A floor robot's lidar has to hang above and ahead of a plastic housing, looking forward and down. This part holds it and hides its cable.

Datum: midway between the two foot screws, on the housing's flat top.

- Foot: M5 screws from below, 28 mm to each side; a 16 mm cable hole 8 mm behind the datum. The flat is 60 mm deep and 93 mm wide in front, 99 mm behind.
- Lidar seat: centre 60 mm ahead and 61 mm up, tilted 19 degrees so that the lidar looks down and ahead.
- Lidar: 62.5 mm in diameter, 38 mm of it above the seat; 250 g; two M4 screws from below, 22 mm to each side and 38 mm behind its centre.
- A 4 mm cable leaves the lidar's rear and must not show.
- At most 120 mm high.
- People will grab it: allow 300 N at the top, in any direction.
- Indoors, wiped with detergent. 1,000 a year.

The part needs a post, a tilted hood with a deep round pocket, and a hidden way between them. Investment casting in A356 gives all three in one piece. At 1,000 a year its wax tool is a fair cost, and the metal survives being used as a handle.

The pocket is 63.5 mm across and 39 mm deep, which leaves 0.5 mm round the lidar, 1 mm above it and 8 mm of metal over that. The post is cored to walls of about 3.5 mm, with more metal left round the two M5 threads. Its hollow opens at the foot and draws along the same tilted axis as the pocket. A 13 mm hole drilled from pocket to post takes the cable.

The foot is 55 mm deep. With 300 N at the top, about 115 mm up, it tips over its front edge 27 mm from the screws, and each M5 screw carries about 640 N. The plastic below is the weaker side. Threads are cut after casting, and the mast is powder-coated.

CAD program (CadQuery, mm):

```python
"""Mast. The brief's datum lies at (0, 358, 880) here; +y points ahead and +z up."""

import math
import cadquery as cq

BOTH = (1, -1)
CREASE_Z = 800
HOUSING_Z = 880
MAST_FOOT = ((17, 385), (42, 360), (23, 330))
MAST_SCREWS = ((28, 358), (-28, 358))
MAST_WALL, MAST_BOSS = 3.5, 5  # the post is cored out round its two screw bosses
MAST_TILT, HOOD_H, HOOD_R, KNEE_R, LIDAR_D, LIDAR_SCREWS = 19, 47, 5, 22, 62.5, ((22, -38), (-22, -38))
HOOD = cq.Plane((0, 418, 941), (1, 0, 0), (0, -math.sin(math.radians(MAST_TILT)), math.cos(math.radians(MAST_TILT))))
MAST_PORT, MAST_PORT_D, MAST_PORT_L = cq.Plane((0, 376, 935), normal=(0, 0.93, -0.36)), 13, 22  # from the lidar's pocket into the post
HOOD_ROWS = ((0, 34, 35.5, 42.5, 20), (38, 35, 46, 42.5, 22), (HOOD_H, 25, 30, 25, 20))  # height, half width at the nose, nose, half width behind, corner


def placed(body, plane):
    """A body drawn at the origin, moved onto a plane."""
    return cq.Workplane(obj=body.val().moved(plane.location))


def drilled_hole(d, depth, seat):
    """A blind hole under a plane, with the point that the drill leaves."""
    profile = [(0, 0), (d / 2, 0), (d / 2, -depth), (0, -depth - 0.3 * d)]
    return placed(cq.Workplane("XZ").polyline(profile).close().revolve(360, (0, 0, 0), (0, 1, 0)), seat)


def beyond(point, normal, wall=0):
    """All that lies in front of a face, from a wall further in."""
    return cq.Workplane(cq.Plane(point, normal=normal)).workplane(offset=-wall).rect(4000, 4000).extrude(2000)


def faceted(faces, wall, r=0):
    """What lies behind all the faces (point, outward normal), a wall further in, with rounded edges."""
    block = cq.Workplane("XY").box(600, 600, 600).translate(faces[0][0])
    for point, normal in faces:
        block = block.cut(beyond(point, normal, wall))
    if r > wall + 0.2:
        block = block.edges().fillet(r - wall)
    return block


def lidar_pocket():
    depth = HOOD_H - 8 + 1
    slot = cq.Workplane("XY", origin=(0, -28, -1)).rect(20, 40).extrude(depth).edges("|Z").fillet(4)
    pocket = cq.Workplane("XY", origin=(0, 0, -1)).circle(LIDAR_D / 2 + 0.5).extrude(depth).union(slot)
    return placed(pocket, HOOD)


def mast_form():
    (front, nose), (half, waist), (rear, tail) = MAST_FOOT
    crown = [(y, HOOD.origin.z + (HOOD_H + 0.5 - HOOD.zDir.y * (y - HOOD.origin.y)) / HOOD.zDir.z) for y in (tail, 500)]

    rows = []
    for z, nose_half, nose_y, rear_half, r in HOOD_ROWS:
        back = rear_half + 0.06 * 60
        outline = [(back, -120), (nose_half, nose_y), (-nose_half, nose_y), (-back, -120), (back, -120)]
        row = cq.Sketch().polygon(outline).vertices(">Y").fillet(r)
        rows.append(row.moved(cq.Location((0, 0, z))))
    hood = (
        cq.Workplane("XY")
        .placeSketch(*rows)
        .loft(ruled=True)
        .edges()
        .filter(lambda e: abs(e.startPoint().z - e.endPoint().z) < 0.01 and e.Center().z > 1 and e.Center().y > -100)
        .fillet(HOOD_R)
    )

    foot = faceted([((0, waist, HOUSING_Z), (0, 0, -1)), (HOOD.toWorldCoords((0, 0, 6)), HOOD.zDir), ((0, nose, HOUSING_Z), (0, 0.95, 0.31)), ((0, 300, 0), (0, -1, 0)),
                    *(((s * front, nose, HOUSING_Z), (s * 0.7, 0.7, -0.09)) for s in BOTH), *(((s * (half - 0.5), 0, 0), (s, 0, 0)) for s in BOTH)], 0)
    side = (
        cq.Workplane("YZ")
        .polyline([(tail, CREASE_Z), *crown, (500, CREASE_Z)])
        .close()
        .extrude(60, both=True)
        .edges("|X")
        .fillet(KNEE_R)
    )
    mast = placed(hood, HOOD).union(foot).intersect(side)
    for s in BOTH:
        mast = mast.cut(beyond((s * rear, tail, 0), (s * (waist - tail), rear - half, 0)))
    return mast


def mast_core():
    """The hollow of the post, which reaches up into the hood. It opens in the foot, and is drawn the same way as the lidar's pocket."""
    (front, nose), (half, waist), (rear, tail) = MAST_FOOT
    walls = [((0, nose, HOUSING_Z), HOOD.yDir), ((0, tail, 0), (0, -1, 0)), ((0, tail, 948), (0, -0.87, 0.5)), (HOOD.toWorldCoords((0, 0, HOOD_ROWS[1][0])), HOOD.zDir),
             *(((s * front, nose, HOUSING_Z), HOOD.yDir + cq.Vector(s * 0.9, 0, 0)) for s in BOTH), *(((s * (half - 0.5), 0, 0), (s, 0, 0)) for s in BOTH),
             *(((s * rear, tail, 0), (s * (waist - tail), rear - half, 0)) for s in BOTH)]
    threads = [HOOD.toLocalCoords(cq.Vector(x, y, HOUSING_Z)) for x, y in MAST_SCREWS]
    core = faceted(walls, MAST_WALL, MAST_WALL + 2).cut(beyond((0, 0, HOUSING_Z), (0, 0, -1)))
    for at in threads:
        corner = (at.x + math.copysign(20 - MAST_BOSS, at.x), at.y + 20 - MAST_BOSS, -90)
        boss = cq.Workplane("XY", origin=corner).rect(40, 40).extrude(HOOD_H + 90).edges("|Z").fillet(MAST_BOSS)
        core = core.cut(placed(boss, HOOD))
    return core


drilled = True

mast = mast_form().cut(lidar_pocket()).cut(mast_core())
if drilled:
    mast = (
        mast.cut(drilled_hole(MAST_PORT_D, MAST_PORT_L, MAST_PORT))
        .cut(cq.Workplane("XY", origin=(0, 0, HOUSING_Z)).pushPoints(MAST_SCREWS).circle(5 / 2).extrude(16))
        .cut(cq.Workplane(HOOD).pushPoints(LIDAR_SCREWS).circle(4 / 2).extrude(12))
    )

result = mast
```
